This shaft turns a drive round a corner in a robot's wrist: a mitre gear drives one end, and spur teeth hand the torque on. The wrist uses two of them, which makes 800 a year.

All positions are from the mitre gear's apex:

- Mitre gear, bought: bore 20.02 mm with two opposite keyways for 6 x 6 x 18 keys, from 18.5 to 37.5 mm, then a 0.5 mm shim.
- Double-row bearing, bore 20: from 38 to 58.6. Its housing has a 42 mm opening up to 63, and screw heads up to 67 outside a 63 mm circle.
- Mating spur gear: module 2, 25 teeth, 20 degrees, axis 50 mm away, teeth from 68 to 82.
- Cover: at 90.

Peak torque is 36 N m, in both directions. It runs in grease. The gear, shim and bearing must be held along the shaft.

A 50 mm axis distance at module 2 gives these teeth the same count as their mate, 25. I make teeth and shaft in one piece from 16MnCr5, which saves a keyed joint: turned, hobbed, case-hardened, then ground on the 20.01 mm seat and the step behind it. The quench can grow that seat by 0.02 mm, and the mitre gear's bore leaves it only 0.01.

The tooth force is 36 / 0.025 = 1,440 N. On a 14 mm face the root sees about 150 MPa.

The shaft is 20.01 mm from the gear's end to 58.6, then steps up to 27. The bearing's inner ring rests on that step, and an M8 screw in the shaft's end pulls mitre gear, shim and ring against it. The shaft stops at 19 mm, half a millimetre inside the gear, so that the screw's washer presses on the gear.

Two opposite keyseats, 3.5 mm deep, leave a 13 mm core round the tapped hole. Torsion there is about 97 MPa. The tapped end is kept soft in hardening.

The model, in FreeCAD:

```python
"""Near pinion."""

import math
import FreeCAD as App
import Part
from FreeCAD import Vector

STOCK = 4  # a hole's cutter starts 2 mm more than this above the face
LEAD = 0.5
SNUG = 0.01
BACKLASH, SHIM = 0.02, 0.5  # off each tooth, in modules; behind each mitre gear, chosen at assembly to set its mesh
GROWTH = 0.001  # of a gear in the quench; the spur gears' flanks aren't ground, so they are hobbed thinner by what it takes of the backlash
PITCH = {3: 0.5, 4: 0.7, 5: 0.8, 6: 1, 8: 1.25, 10: 1.5, 12: 1.75, 16: 2, 20: 2.5}
CORE = {3: 2.5, 4: 3.3, 5: 4.2, 6: 5, 8: 6.8, 10: 8.5, 12: 10.2, 16: 14, 20: 17.5}
KEY_WIDE, KEY_LONG, KEY_DEEP = 6, 18, 3.5  # DIN 6885; depth of the keyway in the shaft; two square-ended keys, opposite


def spaced(count, first=0.0):
    return [first + 360 * k / count for k in range(count)]


BEARINGS = {"3204": (20, 47, 20.6)}
SHAFT = 20
WRIST_MODULE = 2
SPUR_WIDE = 14
NEAR_TEETH = 25
NEAR_GEARS = 68
MITRE_TOE, MITRE_BACK = 18.5, 38  # from the apex to its front, and to the bearing behind its shim
SLEEVE_LIP = MITRE_BACK + BEARINGS["3204"][2]


def polar(r, angle):
    return Vector(r * math.cos(math.radians(angle)), r * math.sin(math.radians(angle)), 0)


def thinning(teeth):
    """What is hobbed off each tooth of a spur gear, in modules."""
    return round(BACKLASH + GROWTH * teeth * math.tan(math.radians(20)), 3)


def flank(module, teeth, thinned=BACKLASH):
    """Radius and half angle of an involute tooth, from root to tip."""
    r = module * teeth / 2
    base, involute = r * math.cos(math.radians(20)), lambda a: math.tan(a) - a
    half = lambda at: math.degrees((math.pi / 2 - thinned) * module / (2 * r) + involute(math.radians(20)) - involute(math.acos(min(base / at, 1))))
    start = max(base, r - 1.25 * module)
    return [(at, half(at)) for at in (r - 1.25 * module, start, (start + r + module) / 2, r + module)]


def line(a, b):
    return Part.LineSegment(a, b).toShape()


def arc(a, b, c):
    return Part.Arc(a, b, c).toShape()


def toothed(module, teeth):
    rows, edges = flank(module, teeth, thinning(teeth)), []
    for a in spaced(teeth):
        up = [polar(r, a - h) for r, h in rows]
        down = [polar(r, a + h) for r, h in rows[::-1]]
        stem = rows[1][0] > rows[0][0] + 1e-6
        if stem:
            edges.append(line(up[0], up[1]))
        edges += [arc(*up[1:]), line(up[3], down[0]), arc(*down[:3])]
        if stem:
            edges.append(line(down[2], down[3]))
        edges.append(line(down[3], polar(rows[0][0], a + 360 / teeth - rows[0][1])))
    return Part.Face(Part.Wire(edges))


def spun(profile):
    """A half section (radius, length) revolved about z."""
    points = [Vector(r, 0, z) for r, z in profile]
    return Part.Face(Part.makePolygon(points + points[:1])).revolve(Vector(0, 0, 0), Vector(0, 0, 1), 360)


def keyseat(side, middle):
    """For one of the twin keys in a shaft along z; its round ends lie beyond the key."""
    x, r = side * (SHAFT / 2 - KEY_DEEP), KEY_WIDE / 2
    low, high = middle - KEY_LONG / 2, middle + KEY_LONG / 2
    shape = Part.Face(Part.Wire([
        line(Vector(x, r, low), Vector(x, r, high)),
        arc(Vector(x, r, high), Vector(x, 0, high + r), Vector(x, -r, high)),
        line(Vector(x, -r, high), Vector(x, -r, low)),
        arc(Vector(x, -r, low), Vector(x, 0, low - r), Vector(x, r, low)),
    ]))
    return shape.extrude(Vector(side * (KEY_DEEP + 6), 0, 0))


def end_screw(d, deep, face):
    """The cutter of a tapped hole that goes up from the shaft's end."""
    core, end = CORE[d], deep + 3 * PITCH[d]
    return spun([
        (0, face - STOCK - 2),
        (d / 2, face - STOCK - 2),
        (d / 2, face + deep),
        (core / 2, face + deep),
        (core / 2, face + end),
        (0, face + end + 0.3 * core),
    ])


def tip(module, teeth):
    return module * (teeth + 2)


SMALL_TOE = MITRE_TOE + 0.5  # the shafts end just inside the gears
SMALL_KEY_AT = MITRE_BACK - SHIM - KEY_LONG / 2 - 0.1

module, teeth, a, b = WRIST_MODULE, NEAR_TEETH, NEAR_GEARS, NEAR_GEARS + SPUR_WIDE
shaft_r, collar_r, tip_r = (SHAFT + SNUG) / 2, 27 / 2, tip(module, teeth) / 2

# the turned piece, with its square outside corners broken
blank = spun([
    (0, SMALL_TOE),
    (shaft_r - LEAD, SMALL_TOE),
    (shaft_r, SMALL_TOE + LEAD),
    (shaft_r, SLEEVE_LIP),
    (collar_r - LEAD, SLEEVE_LIP),
    (collar_r, SLEEVE_LIP + LEAD),
    (collar_r, a),
    (tip_r - LEAD, a),
    (tip_r, a + LEAD),
    (tip_r, b - LEAD),
    (tip_r - LEAD, b),
    (0, b),
])

# the gaps between the teeth
teeth_prism = toothed(module, teeth).extrude(Vector(0, 0, b - a))
teeth_prism.translate(Vector(0, 0, a))
gaps = Part.makeCylinder(tip_r + 3, b - a, Vector(0, 0, a)).cut(teeth_prism)
pinion = blank.cut(gaps)

for side in (1, -1):
    pinion = pinion.cut(keyseat(side, SMALL_KEY_AT))
pinion = pinion.cut(end_screw(8, 15, SMALL_TOE))

result = pinion
Part.show(result)
```
